Ten heat-pipe legs bring 27 W each into this stack, and a 92 mm fan blows through it along +y. Give it at least 0.5 m² of surface and keep it light: the whole cooler may weigh 0.95 kg.

Positions are from the cooler's axis at the frame's underside. The legs are 6 mm thick, at x = ±28 and y = 0, ±11, ±22, straight from z = 33 to 121; a cover plate needs the top 2 mm. The fan's shroud slides down over the stack and is 90.5 wide inside. Its rivet heads, 6 mm across at x = ±41.25, pass down the front and reach back to y = −28.2.

Leave room for a driver 15 mm thick, coming down on nuts at (±29.5, 49.8), and for an M3 nut 6.3 mm across under the cover plate at (0, −1.5). The legs are soldered after assembly. Volume: 30,000 stacks a year.

Surface and mass settle the metal. With their collars and flanges the fins hold 95 cm³, which is 0.26 kg in aluminium and 0.85 kg in copper. They are 1050 aluminium, 0.3 mm thick, nickel plated so that they take solder.

At 1.6 mm pitch, 51 fins make a stack 80.3 mm high with about 0.59 m². Stamping and zipping in one die suits this many equal fins. Flanges and collars as high as the pitch set the gaps.

The fins are 90 mm wide, which leaves the shroud 0.25 mm a side. The rear tapers to a nose, whose edge stays 8.5 mm from each nut's axis, so the driver passes.

Each leg's hole is a keyhole. The 2.2 mm channel beside it lets a needle lay paste up the whole leg once the stack is on. Two columns of flanges at the front, 4 mm wide, give the rivet heads a smooth track instead of fin edges. An 8 mm hole clears the nut.

The model, in build123d:

```python
"""Fin stack. The origin lies on the cooler's axis at the lowest fin's underside, 38.7 mm above the frame's underside."""

from build123d import *

PIPE_D = 6
PIPES = 5
PIPE_X = 28
LEG_PITCH = 11
SOLDER = 0.05
ROWS = [k - PIPES // 2 for k in range(PIPES)]
LEGS = [(x, k * LEG_PITCH) for x in (-PIPE_X, PIPE_X) for k in ROWS]
FIN_T = 0.3
FIN_PITCH = 1.6
FINS = 51
FIN_X, FIN_REAR, NOSE_X, NOSE_Y = 45, 33.5, 20.5, 45.5
FIN_FRONT, RUNNER_W = -27.4, 4  # two more columns of flanges guide the rivet heads past the fins' edges
ZIPS = ((-24, -13), (-12, -9), (4, 7), (8, 11), (26.3, 33.3))  # three columns of zipper flanges a side: two are split, the rear one is whole
FIN_HOLE, NUT_ROOM = PIPE_D + 2 * SOLDER, 8
PASTE_D, PASTE_AT = 2.2, 3.9  # each hole is a keyhole: a channel for the solder needle lies open to the whole leg
SHOULDER_X = 39
BOSS_Y = -1.5
FAN_PITCH = 82.5


def mirrored(half):
    """A whole outline from its +x half."""
    return [*half, *[(-x, *rest) for x, *rest in reversed(half)]]


def rounded(outline):
    """A face from its corners; a corner's third number is its radius."""
    with BuildSketch(mode=Mode.PRIVATE) as face:
        Polygon(*[p[:2] for p in outline], align=None)
        for x, y, radius in [p for p in outline if len(p) > 2]:
            fillet(face.vertices().sort_by_distance((x, y, 0))[0], radius)
    return face.sketch


NOSE = [(SHOULDER_X, FIN_REAR, 2), (NOSE_X, NOSE_Y, 3)]  # cut back for the driver on the rear nuts
FIN_OUTLINE = mirrored([(FIN_X, FIN_FRONT), (FIN_X, FIN_REAR), *NOSE])
RUNNERS = (-FAN_PITCH / 2, FAN_PITCH / 2)


def keyholes(wall=0):
    with BuildSketch(mode=Mode.PRIVATE) as holes:
        with Locations(LEGS):
            Circle(FIN_HOLE / 2 + wall)
            SlotCenterPoint((0, PASTE_AT / 2), (0, PASTE_AT), PASTE_D + 2 * wall)
    return holes.sketch


height = (FINS - 1) * FIN_PITCH + FIN_T
with BuildPart(mode=Mode.PRIVATE) as fin:
    with BuildSketch():
        add(rounded(FIN_OUTLINE))
        add(keyholes(), mode=Mode.SUBTRACT)
        with Locations((0, BOSS_Y)):
            Circle(NUT_ROOM / 2, mode=Mode.SUBTRACT)
    extrude(amount=FIN_T)
with BuildPart() as stack:
    with BuildSketch():  # collars and zipper flanges reach from fin to fin
        add(keyholes(FIN_T))
        add(keyholes(), mode=Mode.SUBTRACT)
        for start, end in ZIPS:
            with Locations([(side * (FIN_X - FIN_T / 2), (start + end) / 2) for side in (-1, 1)]):
                Rectangle(FIN_T, end - start)
        with Locations([(x, FIN_FRONT + FIN_T / 2) for x in RUNNERS]):
            Rectangle(RUNNER_W, FIN_T)
    extrude(amount=height)
    with Locations([(0, 0, k * FIN_PITCH) for k in range(FINS)]):
        add(fin.part)

result = stack.part
```
